- Links the ankle and hip servos in a small walking robot's leg; one piece serves either leg.
- Datum: ankle axis and the front face of its servo horn.
- The horn's arm points up, 15.5 mm long and 1.4 mm thick, with 1.8 mm holes 6.6, 10 and 13.4 mm from the axis. A boss of 6.4 mm diameter stands 1.5 mm proud of the face.
- The hip servo stands upright, its base 22.9 mm above the axis. It is 11.2 mm wide and runs from 1.5 mm ahead to 21 mm behind. An ear stands out 4.5 mm further at each end, its underside 14.5 mm above the base. A flat lead, 3.3 mm wide, leaves its rear face 2 mm above the base.
- The foot's top face is 5.1 mm below the axis, and the leg tilts up to 35° over it.
- The tilting ankle servo needs the space behind the horn up to 17 mm above the axis.
- Loads: 1.7 N of body weight, and 0.12 N·m from either servo.
- 400 a year.

One strip can do this: up the horn, back under the hip servo and up behind it. I use 5052 aluminium, 13 × 1.5 mm, laser-cut and bent square twice. A stalled servo twists it at 3 × 120/(13 × 1.5²) = 12 MPa, which is little for this alloy.

The lower end is a fork round the horn's boss, and M1.6 holes are tapped over the horn's own. A closed ring would have only 5.1 − 3.2 = 1.9 mm below the boss for play, metal and clearance. The fork ends 2.2 mm below the axis with 2 mm corner radii, and clears the foot by about 0.35 mm at 35°.

The flange's top is 22.4 mm above the axis, which leaves 0.5 mm for foam tape under the servo. The heel rises 14 mm behind the servo and ends 22.9 + 14.5 − 22.4 − 14 = 1 mm under its ear. It squares the case and, with tape of its own, shares the ankle's moment. It is narrowed to the servo's width, and a 4.2 mm slot lets the lead out.

CAD program (FreeCAD, mm):

```python
"""Shin. On the ankle horn's face, x up the leg. The hip servo is stuck on its flange and against its forked heel, which squares it and shares the ankle's moment."""

import FreeCAD as App
import Part
from FreeCAD import Vector

SIDES = (1, -1)
RELIEF = 1.5
STRIP_T, STRIP_R = 1.5, 1.5  # aluminium of the limbs, and its inside bend radius
PAD = 0.5
SERVO_L, SERVO_W = 22.5, 11.2
PILOT_D = 6.6  # takes the horn's ring
HORN_HOLES = (6.6, 10, 13.4)
HORN_SCREW_D = 1.6
STRIP_W = 13
STRIP_TOE = 2.2
TOE_CORNER = 2
TOE_LEAD_IN = 0.75
SHIN_H = 22.4
HEEL_H, HEEL_SLOT = 14, 4.2  # the shin's fork behind the hip servo, and its slot for the lead


def edges_at(shape, points):
    """The edges whose middles are at the points."""
    return [e for e in shape.Edges if any(e.CenterOfMass.distanceToPoint(Vector(*p)) < 1e-3 for p in points)]


def round_ended(points, tip):
    """The face within an open polyline and the arc that closes it over the tip."""
    points = [Vector(*p) for p in points]
    arc = Part.Arc(points[-1], Vector(*tip), points[0]).toShape()
    return Part.Face(Part.Wire(Part.makePolygon(points).Edges + [arc]))


def horn_seat(length):
    """The end of a strip that takes a horn: a fork round its ring, and three M1.6 holes over the horn's own."""
    seat = Part.makeBox(length + STRIP_TOE, STRIP_W, STRIP_T, Vector(-STRIP_TOE, -STRIP_W / 2, 0))
    r = PILOT_D / 2
    fork = round_ended([(0, r, 0), (-PILOT_D, r, 0), (-PILOT_D, -r, 0), (0, -r, 0)], (r, 0, 0))
    seat = seat.cut(fork.extrude(Vector(0, 0, STRIP_T)))
    seat = seat.makeFillet(TOE_CORNER, edges_at(seat, [(-STRIP_TOE, s * STRIP_W / 2, STRIP_T / 2) for s in SIDES]))
    seat = seat.makeFillet(TOE_LEAD_IN, edges_at(seat, [(-STRIP_TOE, s * r, STRIP_T / 2) for s in SIDES]))
    for x in HORN_HOLES:
        seat = seat.cut(Part.makeCylinder(HORN_SCREW_D / 2, STRIP_T, Vector(x, 0, 0)))
    return seat


upright, back = SHIN_H - STRIP_T - STRIP_R, STRIP_T - SERVO_L - PAD
root, end = back + STRIP_R + RELIEF, back - STRIP_T
top = SHIN_H + HEEL_H

section = [
    (top, back), (SHIN_H, back), (SHIN_H, STRIP_T), (upright - 1, STRIP_T),
    (upright - 1, 0), (SHIN_H - STRIP_T, 0), (SHIN_H - STRIP_T, end), (top, end),
]
outline = Part.makePolygon([Vector(x, -STRIP_W / 2, z) for x, z in section + section[:1]])
fold = Part.Face(outline).extrude(Vector(0, STRIP_W, 0))
fold = fold.makeFillet(STRIP_R, edges_at(fold, [(SHIN_H, 0, back), (SHIN_H - STRIP_T, 0, 0)]))
fold = fold.makeFillet(STRIP_R + STRIP_T, edges_at(fold, [(SHIN_H, 0, STRIP_T), (SHIN_H - STRIP_T, 0, end)]))
shin = horn_seat(upright).fuse(fold).removeSplitter()

# the heel is as wide as the servo
for s in SIDES:
    side = [(SERVO_W / 2, end), (STRIP_W / 2, end), (STRIP_W / 2, root + RELIEF), (SERVO_W / 2, root)]
    outline = Part.makePolygon([Vector(0, s * y, z) for y, z in side + side[:1]])
    shin = shin.cut(Part.Face(outline).extrude(Vector(top, 0, 0)))
r = HEEL_SLOT / 2
slot_top = root + RELIEF
slot = round_ended([(0, r, slot_top - r), (0, r, end), (0, -r, end), (0, -r, slot_top - r)], (0, 0, slot_top))
shin = shin.cut(slot.extrude(Vector(top, 0, 0))).removeSplitter()
tips = [(top, s * y, (back + end) / 2) for s in SIDES for y in (SERVO_W / 2, r)]
shin = shin.makeFillet(TOE_LEAD_IN, edges_at(shin, tips))

result = shin
Part.show(result)
```
